One road wheel of a tracked robot hangs on this swinging arm. At rest it points 37° below level; it lifts by 20°. Sizes are from the pivot's axis and the middle of the track's bay, y positive outward.

- The 4 mm pivot is shared with an opposed arm, whose knuckles fill y -20.7 to -11.9 and 4 to 11.6.
- The bay's walls are at y ±21. Beside the wheel the inner wall ends higher up, leaving room to y -27.
- The wheel is 15.5 mm across and 33.1 mm wide, 18.2 mm from the pivot. Between y -6.5 and 6.5 it is only a hub, 6.2 mm across. Its 2 x 43 mm axle goes in from the hull side and has a locking groove at y -21.7.
- A level spring, 5.5 mm across, pushes 10 mm out and 6.6 mm above the pivot at rest.
- Stops within 4 mm of each wall meet the arm 3.3 mm from its centre line.
- A kerb puts 31 N on the wheel.
- 500 a year.

The wheel needs support on both sides, so the arm is a fork. Its legs are 4 mm thick and 6.6 mm high, the height the stops call for, and leave 0.3 mm to each wall. At full lift 31 N bends the two legs at about 5 MPa, which suits PETG. I print the arm solid and lying down, so the layers run along the legs.

Two knuckles fit beside the opposed arm's, with 0.3 mm between them. They are reamed to 4.1 mm. A bridge joins the legs close to the pivot, and from it a block 8.4 mm wide rises to a pocket for the spring. When the wheel lifts, the block turns inward and squeezes it.

The axle hole is blind in the outer leg, which stops the axle there. On the hull side a boss reaches y -24, under the edge of the wall, and holds a small screw whose point stands in the axle's groove.

The part in CadQuery (millimetres):

```python
"""Right-hand arm. Trails on the right side and leads on the left. Drawn level along +x, 37 degrees up from its place at rest."""

import math
import cadquery as cq

PILOT = 1.6  # for 2 mm tapping screws
GAP = 0.3  # between printed pieces that move
LEAD_IN = 0.3
BAY = 42  # between side plate and skirt: 1 each side of the track, which its horns keep within 0.75
PIVOT_D = 4
ARM = 18.2
ARM_ANGLE = 37
ARM_H, ARM_TIP, LEG_T = 6.6, 3.5, 4
ARM_HALF = BAY / 2 - GAP
LEG_IN = ARM_HALF - LEG_T
KNUCKLE_IN, KNUCKLE_OUT, KNUCKLE_BORE = 4, 11.6, PIVOT_D + 0.1
BRIDGE_FROM, BRIDGE_TO = 3.7, 9.5
BLOCK_W, BLOCK_FACE, BLOCK_TOP, BLOCK_BACK = 8.4, 8.5, 10.6, 14
AXLE_D = 2
AXLE_L = 43
LOCK_Y, LOCK_BOSS_W, LOCK_BOSS_END, LOCK_BOSS_TOP = 21.7, 4.4, 24, 4.6
AXLE_END = LOCK_BOSS_END - 0.2  # from the middle of the fork to the open end
SPRING_FITTED = 20
SPRING_RISE, SPRING_SEAT_D, SPRING_SEAT = 6.6, 6.2, 1.5


def hung(x, z):
    """A point beside the pivot of an arm as it hangs, in the arm's own frame."""
    c, s = math.cos(math.radians(ARM_ANGLE)), math.sin(math.radians(ARM_ANGLE))
    return x * c - z * s, x * s + z * c


def side_plane(y, x=0, z=0):
    """The plane of the side view at y: its coordinates are x and z."""
    return cq.Workplane("XZ", origin=(x, y, z))


half = ARM_H / 2

# legs
leg = (
    cq.Workplane("XY")
    .box(ARM + ARM_TIP - BRIDGE_FROM, LEG_T, ARM_H, centered=(False, False, True))
    .edges("|Y and >X and <Z")
    .fillet(1.5)
    .edges("|Y and >X and >Z")
    .fillet(2)
    .translate((BRIDGE_FROM, LEG_IN, 0))
)
bridge = cq.Workplane("XY").box(BRIDGE_TO - BRIDGE_FROM, 2 * ARM_HALF, ARM_H).translate(((BRIDGE_FROM + BRIDGE_TO) / 2, 0, 0))
arm = bridge.union(leg).union(leg.mirror("XZ"))

for y0, y1 in ((KNUCKLE_OUT + GAP, ARM_HALF), (-KNUCKLE_OUT, -KNUCKLE_IN)):  # knuckles that interleave with the other arm's
    knuckle = (
        side_plane(y1)
        .moveTo(0, -half)
        .lineTo(BRIDGE_FROM, -half)
        .lineTo(BRIDGE_FROM, half)
        .lineTo(0, half)
        .threePointArc((-half, 0), (0, -half))
        .close()
        .moveTo(0, 0)
        .circle(KNUCKLE_BORE / 2)
        .extrude(y1 - y0)
        .edges(cq.selectors.RadiusNthSelector(0))
        .chamfer(LEAD_IN)
    )
    arm = arm.union(knuckle)

# spring block
block = (
    side_plane(0)
    .polyline([
        (BRIDGE_FROM, -half),
        (BRIDGE_FROM, half),
        hung(BLOCK_FACE, 2.5),
        hung(BLOCK_FACE, BLOCK_TOP),
        hung(12, BLOCK_TOP),
        (BLOCK_BACK, 12.5),
        (BLOCK_BACK, -half),
    ])
    .close()
    .extrude(BLOCK_W / 2, both=True)
)
arm = arm.union(block)

# spring seat
seat_x, seat_z = hung(SPRING_FITTED / 2, SPRING_RISE)
along_x, along_z = hung(1, 0)
seat = (
    cq.Workplane(cq.Plane(origin=(seat_x, 0, seat_z), xDir=(0, 1, 0), normal=(-along_x, 0, -along_z)))
    .circle(SPRING_SEAT_D / 2)
    .extrude(SPRING_SEAT)
)
arm = arm.cut(seat)

# boss of the lock screw, which stands out toward the hull
boss = (
    side_plane(-LEG_IN, ARM, (LOCK_BOSS_TOP - half) / 2)
    .rect(LOCK_BOSS_W, half + LOCK_BOSS_TOP)
    .extrude(LOCK_BOSS_END - LEG_IN)
    .edges("|Y")
    .fillet(0.6)
)
pilot = cq.Workplane("XY", origin=(ARM, -LOCK_Y, 0)).circle(PILOT / 2).extrude(ARM_H + 1)
axle = (
    side_plane(AXLE_L - AXLE_END + 0.2, ARM)
    .circle((AXLE_D + GAP) / 2)
    .extrude(AXLE_L - AXLE_END + 0.2 + LOCK_BOSS_END)
)
arm = (
    arm.union(boss)
    .cut(pilot)
    .cut(axle)
    .faces("<Y")
    .edges(cq.selectors.RadiusNthSelector(-1))
    .chamfer(LEAD_IN)
)

result = arm
```
